We need 20,000 propellers a year that turn counter-clockwise, seen from above, in the ducts of a small drone. Measured from the motor's flat seat, 7.6 mm across, a 1.5 mm shaft end stands 4.9 mm tall, with an M2 thread 2.5 mm to each side of it; the duct is 55 mm in bore, narrowed to 52.4 mm by a ledge that ends 2.4 mm above the seat. At 50,000 rpm the propeller should lift 1.8 N for about 10 mN m; the motor can jerk it with 23 mN m and spin it to 87,000 rpm unloaded on a freshly charged pack, in dry air at 5 to 35 °C.

Four blades on a 50.8 mm circle use the duct and keep 2.1 mm from its wall, with the tips above the ledge. Three blades of the same chord would have to turn √(4/3) = 1.15 times as fast for the same thrust.

The material is PC, injection moulded, for toughness at speed. At 87,000 rpm the pull at the blade root is about ρω²(R² - r²)/2 = 31 MPa with R = 25.4 and r = 4.7 mm, half of PC's strength of about 60 MPa. That is the average over the section. Sharp corners at the hub could double it to 62 MPa, past that strength, and PC cracks from notches. So each blade root swells to about 1.7 mm and meets the hub in a radius of 0.5 mm, run out at the hub's top edge. With that radius the peak is about 1.6 times the average, or 31 x 1.6 = 50 MPa. Only blunt corners are left, where the blade grows out of its root.

At 20 mm radius the blade falls 2.4 mm over 6.5 mm, a pitch of 46 mm. It is about 1.1 mm thick there, because our moulding wants 1 mm or more in PC. A round nose and a tail thinned to 0.3 mm win back some of the drag.

The 5 mm tall hub fits over the shaft end and takes two M2 screws, which share the jerk at 23/(2 x 2.5) = 4.6 N each. Two blind holes from below thin its thick sides to walls of about 1 mm. Between the shaft's bore and each screw hole only 2.5 - 1.1 - 0.76 = 0.64 mm is left, less than the 1 mm we want. The motor's shaft and screws leave no room for 1 mm there, but the wall is under 1 mm only over a neck about 1 mm long, which PC can fill. Thrust is to be tested.

CAD program (CadQuery, mm):

```python
"""Propeller CCW."""

from math import radians, tan
import cadquery as cq

DRAFT = tan(radians(1))
CLEAR_2 = 2.2
PROP_SHAFT_D = 1.5
HUB_D, HUB_H, PROP_HOLES, BLADES, BLADE_TAIL = 9.4, 5, 2.5, 4, 0.3
BLADE = [(3.4, 2.2, 3.9, -2.2, 1.3), (6, 3.4, 4.3, -3.5, 0.6), (9, 4.5, 4.4, -4.4, 0.5), (12, 4.6, 4.4, -4.6, 0.6), (16, 4.1, 4.4, -4.2, 1.1),
         (20, 3.2, 4.3, -3.3, 1.9), (23, 2.2, 4.1, -2.4, 2.5), (24.6, 1.4, 3.9, -1.6, 2.9), (25.4, 0.6, 3.7, -0.7, 3.3)]
BLADE_T = (1.5, 1.45, 1.35, 1.25, 1.2, 1.2, 1.15, 1.15, 1)  # at each row, up to the least wall in PC
BLADE_TAPER = (0.6, 0.6, 0.6, 0.6, 0.8, 1.3, 1.4, 1, 0.4)  # length over which it thins to the tail, longest where the blade is fast
AEROFOIL = [(1, 0.53), (0.68, 0.7), (0.36, 0.72), (0.09, 0.5), (0, 0), (0.09, -0.33), (0.36, -0.28), (0.68, -0.28), (1, -0.38)]
ROOT = [(3, 2.4), (7, 0.7)]  # a core that swells each blade's root: distance from the axis and thickness, from inside the hub to inside the blade
ROOT_AT, ROOT_L, ROOT_PITCH, ROOT_R = (0, 2.7), 4.3, 30, 0.5  # its middle, length between the round ends, slope, and radius at the hub
sense = 1

sections = []
for (r, lead_y, lead_z, trail_y, trail_z), thickness, taper in zip(BLADE, BLADE_T, BLADE_TAPER):
    lead, trail = cq.Vector(sense * lead_y, lead_z), cq.Vector(sense * trail_y, trail_z)
    body = trail - lead - (trail - lead).normalized() * taper
    section = [lead + body * share + cq.Vector(0, height * thickness) for share, height in AEROFOIL]
    sections.append(
        cq.Workplane("YZ", origin=(r, 0, 0))
        .spline(section, parameters=list(range(len(section))))
        .lineTo(trail.x, trail.y - BLADE_TAIL / 2)
        .lineTo(trail.x, trail.y + BLADE_TAIL / 2)
        .close()
        .val()
    )
blade = cq.Solid.makeLoft(sections)

root = cq.Solid.makeLoft([
    cq.Workplane("YZ", origin=(r, *ROOT_AT)).slot2D(ROOT_L + thickness, thickness, sense * ROOT_PITCH).val()
    for r, thickness in ROOT
])

# The hub starts twice as tall and is cut to height after the root radii, which so run out at its top edge
around = cq.Workplane("XY").polarArray(0, 45, 360, BLADES)
prop = (
    cq.Workplane(obj=cq.Solid.makeCone(HUB_D / 2, HUB_D / 2 - 4 * HUB_H * DRAFT, 2 * HUB_H))
    .union(around.eachpoint(lambda loc: root.moved(loc)))
)
wall = max(prop.faces().vals(), key=lambda face: face.Area())
prop = prop.newObject([edge for foot in wall.innerWires() for edge in foot.Edges()]).fillet(ROOT_R)
prop = prop.cut(
    cq.Workplane("XY", origin=(0, 0, HUB_H)).box(4 * HUB_D, 4 * HUB_D, 2 * HUB_H, centered=(True, True, False))
)
prop = prop.union(around.eachpoint(lambda loc: blade.moved(loc)))

core = cq.Solid.makeCone(1, 0.9, HUB_H - 1.2)
prop = (
    prop
    .cut(cq.Workplane("XY").circle(PROP_SHAFT_D / 2 + 0.01).extrude(HUB_H))
    .cut(cq.Workplane(obj=cq.Solid.makeCone(PROP_SHAFT_D / 2 + 0.3, PROP_SHAFT_D / 2, 0.3)))
    .cut(cq.Workplane("XY").polarArray(PROP_HOLES, 0, 360, 2).circle(CLEAR_2 / 2).extrude(HUB_H))
    .cut(cq.Workplane("XY").polarArray(2.7, 90, 360, 2).eachpoint(lambda loc: core.moved(loc)))  # cored from below
)

result = prop
```
